Six driven wheels carry a trailer dolly, each on its own turning axle; 1,800 axles a year. Distances run outward from the inner bearing's mounting face, in mm.

1. Two bearings with 30 mm bores: rings at 2.1 to 40.2 and 107.1 to 145.2, load centres at 18 and 123. Their grub screws need a positive backup against the axle moving outward.
2. A sprocket, 41 to 97, bore 30, with two opposite keyways for 8 × 7 keys. Torque: 465 N m peak.
3. A wheel hub, 146.7 to 182.7, bored to a 1:10 taper that is 29.88 wide at its inner face, with one keyway for an 8 × 7 key. An M12 screw and a washer on the hub's outer face draw it on.
4. Wheel load: 3.9 kN upward, with 3.1 kN sideways at the ground, 152 below the axis. The tyre's middle is at 164.
5. The inboard end may reach -15.
6. Outdoor use.

Bending governs. At the outer bearing, 3.1 kN × 152 mm plus 3.9 kN × 41 mm make 631 N m, or 239 MPa on a 30 mm shaft. The sprocket's keyseats come to nearly the same. The hub's is the weakest place: 526 N m make about 256 MPa. The bearings fix the diameter, so strength has to come from the steel: 42CrMo4, bought quenched and tempered, turned between chuck and centre, then keyseated and zinc plated.

The shaft is 193.7 long and 29.98 across. Two keyseats 56 long and 4 deep lie opposite each other under the sprocket. At 465 N m, their keys bear with about 108 MPa.

The outboard 35 mm tapers at 1:10 and stops 2 mm short of the hub's face, so the washer pulls on the hub and not on the shaft. The hub's keyseat is cut 1 mm deeper, as the taper falls away there. The M12 thread is 27 deep.

A circlip groove, 28.6 across, sits just inboard of the inner bearing and backs up the grub screws.

The part in OpenSCAD (millimetres):

```openscad
/*
Axle.

z runs outward from the shaft's inboard end, which lies 13 mm inboard of the inner bearing's mounting face.
Names with an X give places from the dolly's middle, where that mounting face is at 342.
*/

$fn = 96;
eps = 0.01;

PLATE = 5;
INNER_X = 337;  // inboard faces of the side plates
OUTER_X = 442;
BORE = 30;
AXLE_D = BORE - 0.02;  // h7
AXLE_X = 329;
AXLE_THREAD = 12;
AXLE_THREAD_L = 27;
AXLE_DRILL_L = 34;
CENTRE_D = 6;
KEY_W = 8;
KEY_H = 7;
KEY_DEPTH = 4;
LONG_KEY = 56;
KEY_TURNS = [0, 180];  // two to a sprocket
HUB_KEY = 28;
HUB_KEY_SUNK = 1;  // deeper than the others, as it lies in the taper
UNIT_HEIGHT = 40.2;
UNIT_RING_L = 38.1;
UNIT_X = [INNER_X + PLATE, OUTER_X + PLATE];
TAPER = 1 / 10;  // the end screw draws the hub onto it: 45 kN, which holds 450 N m without the key
TAPER_X = UNIT_X[1] + UNIT_HEIGHT + 0.5;
HUB_X = TAPER_X + 1;
HUB_DRAW = 2;  // the axle ends short of the hub by this
HUB_LENGTH = 36;
HUB_END = HUB_X + HUB_LENGTH;
HUB_KEY_X = HUB_X + (HUB_LENGTH - HUB_DRAW) / 2;
AXLE_LENGTH = HUB_END - HUB_DRAW - AXLE_X;
CIRCLIP_GROOVE = 28.6;
CIRCLIP_SLOT = 1.6;
CIRCLIP_PLAY = 0.8;
CIRCLIP_X = UNIT_X[0] + UNIT_HEIGHT - UNIT_RING_L - CIRCLIP_PLAY - CIRCLIP_SLOT;
SPROCKET_X = 383;
SPROCKET_LENGTH = LONG_KEY;
SPROCKET_MID = SPROCKET_X + SPROCKET_LENGTH / 2;
PITCH = 1.75;  // M12
CHAMFER = 1;

function taper_d(x) = AXLE_D - TAPER * (x - TAPER_X);

function drill_point(d) = d / 2 / tan(59);

// Revolves a half section, given as [radius, z].
module turned(points) {
    rotate_extrude() polygon(points);
}

module key_place(z, turn = 0, sunk = 0) {
    rotate([0, 0, turn])
        translate([BORE / 2 - KEY_DEPTH - sunk, 0, z])
            rotate([0, 90, 0])
                children();
}

// The cutter for a closed keyseat.
module keyseat(length) {
    linear_extrude(KEY_H)
        hull()
            for (side = [-1, 1])
                translate([side * (length - KEY_W) / 2, 0])
                    circle(d = KEY_W);
}

floor_z = AXLE_LENGTH - AXLE_THREAD_L;
core = (AXLE_THREAD - PITCH) / 2;
groove = CIRCLIP_X - AXLE_X;

difference() {
    turned([
        [0, 0],
        [AXLE_D / 2 - CHAMFER, 0],
        [AXLE_D / 2, CHAMFER],
        [AXLE_D / 2, TAPER_X - AXLE_X],
        [taper_d(AXLE_X + AXLE_LENGTH - CHAMFER) / 2, AXLE_LENGTH - CHAMFER],
        [taper_d(AXLE_X + AXLE_LENGTH) / 2 - CHAMFER, AXLE_LENGTH],
        [0, AXLE_LENGTH]
    ]);

    // for the tailstock
    turned([
        [0, -eps],
        [CENTRE_D / 2, -eps],
        [CENTRE_D / 2, 0],
        [0, CENTRE_D / 2 / tan(30)]
    ]);

    // M12
    turned([
        [0, AXLE_LENGTH + eps],
        [AXLE_THREAD / 2, AXLE_LENGTH + eps],
        [AXLE_THREAD / 2, floor_z],
        [core, floor_z],
        [core, AXLE_LENGTH - AXLE_DRILL_L],
        [0, AXLE_LENGTH - AXLE_DRILL_L - drill_point(2 * core)]
    ]);

    for (turn = KEY_TURNS)
        key_place(SPROCKET_MID - AXLE_X, turn) keyseat(LONG_KEY);
    key_place(HUB_KEY_X - AXLE_X, sunk = HUB_KEY_SUNK) keyseat(HUB_KEY);

    turned([
        [CIRCLIP_GROOVE / 2, groove],
        [BORE, groove],
        [BORE, groove + CIRCLIP_SLOT],
        [CIRCLIP_GROOVE / 2, groove + CIRCLIP_SLOT]
    ]);
}
```
